Each corner of a folding quadcopter needs an arm that holds a geared rotor; 400,000 a year, one design for all four corners. Take the rotor axis as datum, with z 0 at the beam's top. The hinge axis is parallel, 78 mm away, with 5.4 mm posts entering from lugs 8.7 mm apart, and stops that meet the flanks 6.3 mm from the centreline. An 8.5 x 20 mm motor stands shaft down, 10.5 mm toward the hinge, from z -5.2 to 14.8. Two 4 x 2 mm bearings for the rotor shaft have their lower faces at z 3.5 and 15.5. A sprung plunger with a 3.4 mm collar works downward 5.5 mm from the hinge axis. Covers close the underside at z -7.3 along the beam and z -9 at the rotor. The rotor's gear is 18.4 mm across, from z -8.4 to -6. A lamp lens fills a notch 17.6 mm wide at the outer end, below z -1.5. A guard plugs into three 1.8 mm holes on top: one 8.7 mm outward of the rotor axis, two 1.2 mm outward and 8.6 mm to either side. Four 0.8 mm leads run to the hinge and leave on either side. Loads are 0.8 N of lift and 9 mN m of torque, and the motor needs cooling air.

Gear centres decide this part: motor and bearings must sit in one piece. I mould beam, pod and tower together in ABS with 1.2 mm walls, open underneath, so the motor, gears and leads go in from below and one core forms the motor seat and lower bearing seat together.

Ribs grip the upper 7 mm of the motor with 0.08 mm of interference. The bearing bores have six flats that crush onto the outer rings by the same amount, so neither seat needs machining. Slits and top vents in the tower let air past the motor.

The hinge is a 7.6 mm tube with a 5.6 mm bore, which leaves 0.2 mm of play on the posts. Bending is greatest there, so a keel runs from the root to 36 mm out and the flanks are 0.45 mm thicker over that length. The root is open behind the tube across its width, so the leads can leave left or right and one moulding serves every corner.

CAD program (CadQuery, mm):

```python
"""Arm."""

import math
import cadquery as cq

ARM_WALL = 1.2
RIB = 1.0
DRAFT, PIN_DRAFT = 1.0, 0.7
PILOT, BOSS = 1.1, 3.2  # thread-forming screws
ARM_LENGTH, ARM_HALF, ARM_DEPTH, ARM_EDGE = 78, 6.3, 8.5, 0.9
BEAM_RIM = ARM_WALL - ARM_DEPTH
RECESS_X, RECESS_LENGTH, RECESS_WIDTH = -43.3, 42, 4.4
TOWER_FROM, TOWER_TO, TOWER_HALF, TOWER_TOP, TOWER_CORNER, TOWER_EDGE = -17.4, 7.2, 6.6, 17.5, 2.6, 0.6
POD_RIM, POD_EDGE = -9, 1.0
POD_PLAN = [(-12.6, 9.3), (-10.8, 11.3), (9.3, 11.3), (11.8, 8.9)]
POD_TIP = 13
POD_ARCH = [(-14, 3.8), (-2, 6.6), (14, 2.4)]
VENT_RADIUS, VENT_LENGTH, VENT_WIDTH = 3.2, 3.2, 1.0
SLIT_X, SLIT_WIDTH, SLIT_FOOT, SLIT_DEPTH = 2.9, 1.3, 11, 4.6
GUARD_SOCKETS, GUARD_SOCKET_D = [(8.7, 0), (1.2, 8.6), (1.2, -8.6)], 1.8
POD_SCREWS, POD_PINS = [(6.8, 8.8), (-9, -8.6)], [(6.8, -8.8), (-9, 8.6)]
COVER_SCREWS = [(-65.5, 0), (-23, 0)]
COVER_SEAT = 0.1 + BEAM_RIM
ROOT_BAND, ROOT_TO, TUBE_D, TUBE_BORE, KEEL_TO, DOUBLER = 2.6, -73, 7.6, 5.6, -42, 0.45  # root of the arm
LENS_HALF = 8.8
LENS_TOP = -1.5
LENS_BACK = 9.55
LEAD_GRIP_X = -58
LEAD_GRIP = 0.8
LAMP_Z = -4.6
MODULE = 0.3
PINION_TEETH = 10
GEAR_TEETH = 60
MOTOR_X = -MODULE * (PINION_TEETH + GEAR_TEETH) / 2
MOTOR_D = 8.5
MOTOR_LENGTH = 20
MOTOR_FACE = -5.2
MOTOR_TOP = MOTOR_FACE + MOTOR_LENGTH
MOTOR_RIB_FOOT = -1
MOTOR_GRIP = 7
BEARING_D = 4
BEARING_WIDTH = 2
BEARING_Z = (3.5, TOWER_TOP - BEARING_WIDTH)
BEARING_TUBE_D = 6.2
BEARING_SHOULDER_D = 3.4
CRUSH = 0.08
DETENT_RADIUS = 5.5
DETENT_BOSS_D = 5.6
DETENT_BORE = 3.55
DETENT_AT = (DETENT_RADIUS - ARM_LENGTH, 0)


def slope(degrees):
    return math.tan(math.radians(degrees))


def shifted(points, by):
    """The closed line through the points, moved to its left."""
    ways = [(cq.Vector(*b) - cq.Vector(*a)).normalized() for a, b in zip(points, points[1:] + points[:1])]
    out = []
    for (x, y), before, after in zip(points, ways[-1:] + ways[:-1], ways):
        step = (before + after) * (by / (1 + before.dot(after)))
        out.append((x - step.y, y + step.x))
    return out


def drafted(x0, x1, y0, y1, z0, z1, draft=DRAFT):
    """A block with this outline at z0, which narrows toward z1; a negative draft widens it."""
    length, width, by = x1 - x0, y1 - y0, 2 * slope(draft) * abs(z1 - z0)
    return (
        cq.Workplane("XY", origin=((x0 + x1) / 2, (y0 + y1) / 2, z0))
        .rect(length, width)
        .workplane(offset=z1 - z0)
        .rect(length - by, width - by)
        .loft(ruled=True)
    )


def peg(points, d, z0, z1, draft=PIN_DRAFT):
    """Round bosses or core pins of diameter d at z0, which narrow toward z1."""
    base, way, length = cq.Vector(0, 0, z0), cq.Vector(0, 0, 1 if z1 > z0 else -1), abs(z1 - z0)
    if draft:
        pin = cq.Solid.makeCone(d / 2, d / 2 - slope(draft) * length, length, base, way)
    else:
        pin = cq.Solid.makeCylinder(d / 2, length, base, way)
    return cq.Workplane("XY").pushPoints(points).eachpoint(lambda loc: pin.moved(loc))


def pilot(points, z0, z1):
    """Blind pilot holes from their mouth at z0; they have their size where the screw grips."""
    return peg(points, PILOT + 0.06, z0, z1)


def lead_in(points, d, z, way, size=0.3):
    """The chamfer at the mouth of a bore that runs from z in the direction way."""
    return peg(points, d + 2 * size, z, z + way * 1.5 * size, 45)


def rib(x0, x1, y0, y1, top, foot=0):
    """A rib that has this outline at its free edge, and thickens toward its foot."""
    return drafted(x0, x1, y0, y1, top, foot, draft=-PIN_DRAFT)


def beam_outline(z, inset, to=TOWER_FROM + 3):
    half = ARM_HALF - inset
    return (
        cq.Workplane("XY", origin=(0, 0, z))
        .moveTo(-ARM_LENGTH, half)
        .threePointArc((-ARM_LENGTH - half, 0), (-ARM_LENGTH, -half))
        .lineTo(to, -half)
        .lineTo(to, half)
        .close()
        .val()
    )


def pod_outline(z, inset):
    points = shifted([(x, -y) for x, y in POD_PLAN] + [(POD_TIP, 0)] + POD_PLAN[::-1], inset)
    outline = cq.Workplane("XY", origin=(0, 0, z)).moveTo(*points[3]).threePointArc(points[4], points[5])
    for x, y in points[6:] + points[:3]:
        outline = outline.lineTo(x, y)
    return outline.close().val()


def pod(inset=0):
    top, foot = TOWER_TOP / 2, POD_RIM - bool(inset)
    start, middle, end = [(x, z - inset) for x, z in POD_ARCH]
    sides = cq.Solid.makeLoft([pod_outline(z, inset + slope(DRAFT) * (z - POD_RIM)) for z in (foot, top)], True)
    part = (
        cq.Workplane("XZ", origin=(0, 2 * POD_TIP, 0))
        .moveTo(*start)
        .threePointArc(middle, end)
        .lineTo(end[0], foot - 1)
        .lineTo(start[0], foot - 1)
        .close()
        .extrude(4 * POD_TIP)
        .intersect(cq.Workplane(obj=sides))
    )
    if inset < ARM_WALL:
        part = part.faces(">Z").edges().chamfer(POD_EDGE - inset)
    return part


def tower(inset=0):
    edge = TOWER_EDGE * (inset < ARM_WALL)
    levels = [(POD_RIM - bool(inset), 0), (TOWER_TOP - inset - edge, 0)] + [(TOWER_TOP - inset, edge)] * bool(edge)
    sections = []
    for z, by in levels:
        by += inset + slope(DRAFT) * (z - POD_RIM)
        section = (
            cq.Sketch()
            .rect(TOWER_TO - TOWER_FROM - 2 * by, 2 * (TOWER_HALF - by))
            .vertices()
            .fillet(TOWER_CORNER - by)
        )
        sections.append(section.moved(cq.Location(cq.Vector((TOWER_FROM + TOWER_TO) / 2, 0, z))))
    return cq.Workplane("XY").placeSketch(*sections).loft(ruled=True)


def recess(grow=0):
    length, width = RECESS_LENGTH + 2 * grow, RECESS_WIDTH + 2 * grow
    return (
        cq.Workplane("XY", origin=(RECESS_X, 0, 0))
        .slot2D(length, width)
        .workplane(offset=-ARM_WALL - grow)
        .slot2D(length - 2 * 0.25, width - 2 * 0.25)
        .loft(ruled=True)
    )


def lens_notch():
    return rib(LENS_BACK + 0.5, POD_TIP + 4, -LENS_HALF, LENS_HALF, LENS_TOP, POD_RIM - 1)


def root_window():
    """The root is open behind its tube, for the leads."""
    return rib(-ARM_LENGTH - 10, -ARM_LENGTH - 0.5, -10, 10, -ROOT_BAND, POD_RIM - 1)


def arm_room():
    inner = ARM_HALF - ARM_WALL + slope(DRAFT) * (BEAM_RIM - POD_RIM + 1)
    return (
        drafted(-ARM_LENGTH - 2, TOWER_FROM + 4, -inner, inner, POD_RIM - 1, -ARM_WALL)
        .cut(recess(ARM_WALL))
        .cut(drafted(-ARM_LENGTH - 3, ROOT_TO, -ARM_HALF, ARM_HALF, -ROOT_BAND, 0, draft=-DRAFT))
        .union(tower(ARM_WALL))
        .union(pod(ARM_WALL))
        .union(lens_notch())
        .union(root_window())
    )


def bearing_seat(z):
    """A bore with six flats, which crush onto the outer ring."""
    return (
        cq.Workplane("XY", origin=(0, 0, z))
        .polygon(6, 2 * (BEARING_D - CRUSH) / math.sqrt(3))
        .extrude(BEARING_WIDTH)
        .intersect(peg([(0, 0)], BEARING_D + 0.2, z, z + BEARING_WIDTH, 0))
    )


motor, hinge, spindle, roof = [(MOTOR_X, 0)], [(-ARM_LENGTH, 0)], [(0, 0)], TOWER_TOP - ARM_WALL / 2
lean, flank = slope(DRAFT) * (-ARM_EDGE - BEAM_RIM), ARM_HALF - ARM_WALL - DOUBLER

# the motor's crush ribs and the bearing tube
ribs = (
    rib(MOTOR_X - 0.5, MOTOR_X + 0.5, -5.5, 5.5, MOTOR_RIB_FOOT, roof)
    .union(rib(TOWER_FROM + 0.9, MOTOR_X, 1.3, 2.2, MOTOR_RIB_FOOT, roof).mirror("XZ", union=True))
    .union(rib(MOTOR_X, -2, -0.5, 0.5, BEARING_Z[0] + 0.5, roof))
    .cut(peg(motor, MOTOR_D - CRUSH, MOTOR_TOP - MOTOR_GRIP, MOTOR_TOP, 0))
    .cut(peg(motor, MOTOR_D - CRUSH, MOTOR_TOP, roof, 2))
    .cut(peg(motor, MOTOR_D - CRUSH, MOTOR_TOP - MOTOR_GRIP, MOTOR_RIB_FOOT, -PIN_DRAFT))
    .cut(lead_in(motor, MOTOR_D + 0.2, MOTOR_RIB_FOOT, 1))
    .union(peg(motor, 3, MOTOR_TOP, roof))
    .union(peg(spindle, BEARING_TUBE_D, BEARING_Z[0], roof, -PIN_DRAFT))
)

# for the gear cover, and behind the lamp
bosses = (
    rib(LENS_BACK - 2.4, LENS_BACK - 0.1, 3.3, 4.3, LAMP_Z - 0.6, TOWER_TOP / 2)
    .mirror("XZ", union=True)
    .union(peg(POD_SCREWS + POD_PINS, BOSS, POD_RIM, TOWER_TOP / 2, -PIN_DRAFT))
)
for x, y in POD_SCREWS + POD_PINS:
    bosses = bosses.union(rib(x - 1.4 - 2 * (x < 0), x + 1.4, *sorted((y, y * 1.3)), POD_RIM, TOWER_TOP / 2))
bosses = bosses.intersect(pod(ARM_WALL / 2))

beam = cq.Solid.makeLoft(
    [beam_outline(BEAM_RIM, 0), beam_outline(-ARM_EDGE, lean), beam_outline(0, lean + ARM_EDGE)], True
)
arm = (
    cq.Workplane(obj=beam)
    .union(tower())
    .union(pod())
    .cut(arm_room())
    .union(ribs)
    .union(bosses)
    .union(peg(hinge, TUBE_D, BEAM_RIM, -ARM_WALL, -PIN_DRAFT))
    .union(peg([DETENT_AT], DETENT_BOSS_D, BEAM_RIM, -ARM_WALL, -PIN_DRAFT))
)

# a keel, and thicker flanks toward the root
arm = (
    arm.union(rib(DETENT_AT[0], KEEL_TO, -RIB / 2, RIB / 2, COVER_SEAT + 1.1, -ARM_WALL))
    .union(
        rib(1.5 - ARM_LENGTH, KEEL_TO, flank, ARM_HALF - ARM_WALL / 2, BEAM_RIM, -ARM_WALL).mirror("XZ", union=True)
    )
    .union(peg(COVER_SCREWS, BOSS, COVER_SEAT + 1, -ARM_WALL / 2, -PIN_DRAFT))
    .union(
        rib(
            LEAD_GRIP_X - RIB / 2,
            LEAD_GRIP_X + RIB / 2,
            LEAD_GRIP - flank,
            flank - LEAD_GRIP,
            COVER_SEAT + 0.5,
            -ARM_WALL,
        )
    )
    .cut(recess())
)

arm = (
    arm.cut(pilot(COVER_SCREWS, COVER_SEAT + 1, -2 * ARM_WALL))
    .cut(pilot(POD_SCREWS, POD_RIM, POD_RIM + 6))
    .cut(peg(POD_PINS, PILOT + 0.2, POD_RIM, POD_RIM + 4))
)
for mouth, way in ((0, -1), (BEAM_RIM, 1)):
    arm = arm.cut(peg(hinge, TUBE_BORE, mouth, BEAM_RIM / 2)).cut(lead_in(hinge, TUBE_BORE, mouth, way))
arm = arm.cut(peg([DETENT_AT], DETENT_BORE, BEAM_RIM, -ARM_WALL))

low, high = BEARING_Z
arm = (
    arm.cut(bearing_seat(low))
    .cut(bearing_seat(high))
    .cut(peg(spindle, BEARING_SHOULDER_D, low, high))
    .cut(lead_in(spindle, BEARING_D - CRUSH, low, 1, 0.25))
    .cut(lead_in(spindle, BEARING_D - CRUSH, TOWER_TOP, -1, 0.25))
)

vents = (
    cq.Workplane("XY", origin=(MOTOR_X, 0, TOWER_TOP))
    .polarArray(VENT_RADIUS, 45, 360, 4)
    .slot2D(VENT_LENGTH, VENT_WIDTH, 90)
    .extrude(-ARM_WALL)
)
arm = arm.cut(vents)
for x in (MOTOR_X - SLIT_X, MOTOR_X + SLIT_X):
    slit = rib(x - SLIT_WIDTH / 2, x + SLIT_WIDTH / 2, SLIT_DEPTH, 8, SLIT_FOOT, TOWER_TOP + 1)
    arm = arm.cut(slit.mirror("XZ", union=True))
arm = arm.cut(
    rib(TOWER_FROM - 1, MOTOR_X - SLIT_DEPTH - 0.2, -SLIT_WIDTH / 2, SLIT_WIDTH / 2, SLIT_FOOT, TOWER_TOP + 1)
).cut(peg(GUARD_SOCKETS, GUARD_SOCKET_D, 2, TOWER_TOP / 2, 0))

result = arm
```
